A companion robot for living rooms needs a warm, homely front that covers its printed head frame and shows no screws. The frame's flat front is 173 mm wide and runs from 72.5 below to 85.5 above its middle, with an arched top and a curved chin; its screen window is 139 wide, from 38 below to 48 above, the camera's opening is 9 mm across at 69.5 above, and a 4 mm sound passage to the microphone opens 37 to the left and 57 below. The panel is touched and wiped in dry rooms, must keep fingers and crumbs out of the sound passage, and is needed 50 times a year.

Real wood gives the look asked for, and a flat front lets it be thin: maple veneer, 0.6 mm, bonded over its whole area. The frame behind gives the stiffness.

A laser cuts outline, window and holes in one pass. The outline follows the frame's edge, and the window and the 9 mm camera hole match the openings behind them.

For the microphone, one 4 mm hole would let crumbs in. Seven pinholes of 0.7 mm replace it, one in the middle and six round it on a 1.5 mm radius. They stay within 1.85 mm of the centre, inside the 4 mm passage, and leave 2.7 mm² open for sound.

Varnish, 20 µm, seals the face against wiping. The back is masked, so the adhesive meets bare wood.

CAD program (CadQuery, mm):

```python
"""Face panel."""

from math import asin, cos, sin
import cadquery as cq

VENEER = 0.6
FACE = dict(half=86.5, top=85.5, bottom=-72.5, side=(-43, 44), corner=(15, 20), flat=30)
WINDOW_CENTRES = (30, 1.5)
WINDOW_R = 39.5
WINDOW_TOP = 48
CAMERA_Z, CAMERA_HOLE = 69.5, 9
MIC_AT, MIC_PINHOLE, MIC_ROSE = (-37, -57), 0.7, (1.5, 6)  # a pinhole, and a ring of them round it


def crown_angle(run, rise, corner_r):
    """Half angle of the arc that rises over a corner's centre and runs into the corner."""
    radius = (run**2 + rise**2 - corner_r**2) / (2 * (rise - corner_r))
    return asin(run / (radius - corner_r))


def head_outline(half, top, bottom, side, corner, flat):
    """An arched top, straight sides and a flat chin that curves up to them."""
    (z0, z1), (r0, r1) = side, corner
    chin_angle = crown_angle(half - r0 - flat, z0 - bottom, r0)
    top_angle = crown_angle(half - r1, top - z1, r1)
    temple = (half - r1 + r1 * sin(top_angle), z1 + r1 * cos(top_angle))
    jaw = (half - r0 + r0 * sin(chin_angle), z0 - r0 * cos(chin_angle))
    return (
        cq.Workplane("XY")
        .moveTo(-flat, bottom)
        .lineTo(flat, bottom)
        .tangentArcPoint(jaw, relative=False)
        .tangentArcPoint((half, z0), relative=False)
        .lineTo(half, z1)
        .tangentArcPoint(temple, relative=False)
        .threePointArc((0, top), (-temple[0], temple[1]))
        .tangentArcPoint((-half, z1), relative=False)
        .lineTo(-half, z0)
        .tangentArcPoint((-jaw[0], jaw[1]), relative=False)
        .tangentArcPoint((-flat, bottom), relative=False)
        .close()
    )


def window_outline():
    (x, z), r = WINDOW_CENTRES, WINDOW_R
    angle = crown_angle(x, WINDOW_TOP - z, r)
    brow = (x + r * sin(angle), z + r * cos(angle))
    return (
        cq.Workplane("XY")
        .moveTo(-x, z - r)
        .lineTo(x, z - r)
        .threePointArc((x + r, z), brow)
        .threePointArc((0, WINDOW_TOP), (-brow[0], brow[1]))
        .threePointArc((-x - r, z), (-x, z - r))
        .close()
    )


mic_ring_r, mic_ring_count = MIC_ROSE

panel = (
    head_outline(**FACE)
    .extrude(VENEER)
    .cut(window_outline().extrude(VENEER))
    .pushPoints([(0, CAMERA_Z)])
    .circle(CAMERA_HOLE / 2)
    .cutThruAll()
    .center(*MIC_AT)
    .circle(MIC_PINHOLE / 2)
    .cutThruAll()
    .polarArray(mic_ring_r, 0, 360, mic_ring_count)
    .circle(MIC_PINHOLE / 2)
    .cutThruAll()
)

result = panel
```
